The top of a two-jaw gripper has an open channel in the middle, where a greased wedge rises and falls. It needs closing against chips and fingertips.

- Heights are from the gripper's mounting face. The body's top is at 66 mm, with a recess 25.3 x 28 mm, corner radius 4.25 mm, floor at 64.8 mm.
- The channel, 14.6 mm wide, crosses the recess along its 25.3 mm side.
- The wedge rises to 64.5 mm, and the jaws' inner ends pass beneath at 64.6 mm.
- The jaws' raised pads come to 13 mm from the centre when closed. Fingers bolt on at 67 mm and may reach over the middle.
- M2.5 threads in the recess floor at ±8.5 mm along the channel and ±9.75 mm across it.
- No working load; occasional knocks. It comes off for greasing.
- 1,500 a year.

Anything here has to stay between 64.8 and 67 mm, with nothing hanging below and no screw heads standing proud. A flat plate does that. I cut it by laser from 2 mm 304 stainless sheet, which needs no coating, and countersink the holes in a jig.

At 2 mm thick its top lies at 66.8 mm, 0.2 mm under the fingers. That thickness also takes the full countersink of an M2.5 screw: 5.6 mm across and 1.45 mm deep. Thinner sheet of 1.2 mm would sit flush with the body, but the countersink would break through it.

The outline is 24.8 x 27.5 mm with 4 mm corners, 0.25 mm clear of the recess all round. Its ends at 12.4 mm stay 0.6 mm from the closed jaws' pads. The 2.7 mm holes clear the screws by 0.1 mm a side, but countersunk heads centre themselves and allow no float, so the holes and their countersinks have to match the threads' places, or a head stands proud.

The model, in CadQuery:

```python
"""Centre cover. Z = 0 is its underside, 64.8 mm above the gripper's mounting face; X runs along the channel."""

import cadquery as cq


def four(x, y):
    return [(-x, -y), (x, -y), (x, y), (-x, y)]


COVER_L = 24.8
COVER_W = 27.5
COVER_T = 2
COVER_R = 4
COVER_AT = four(8.5, 9.75)
COVER_HOLE = 2.7
COVER_MOUTH = 5.6

cover = (
    cq.Workplane("XY")
    .box(COVER_L, COVER_W, COVER_T, centered=(True, True, False))
    .edges("|Z")
    .fillet(COVER_R)
    .faces(">Z")
    .workplane(origin=(0, 0, COVER_T))
    .pushPoints(COVER_AT)
    .cskHole(COVER_HOLE, COVER_MOUTH, 90)
)

result = cover
```
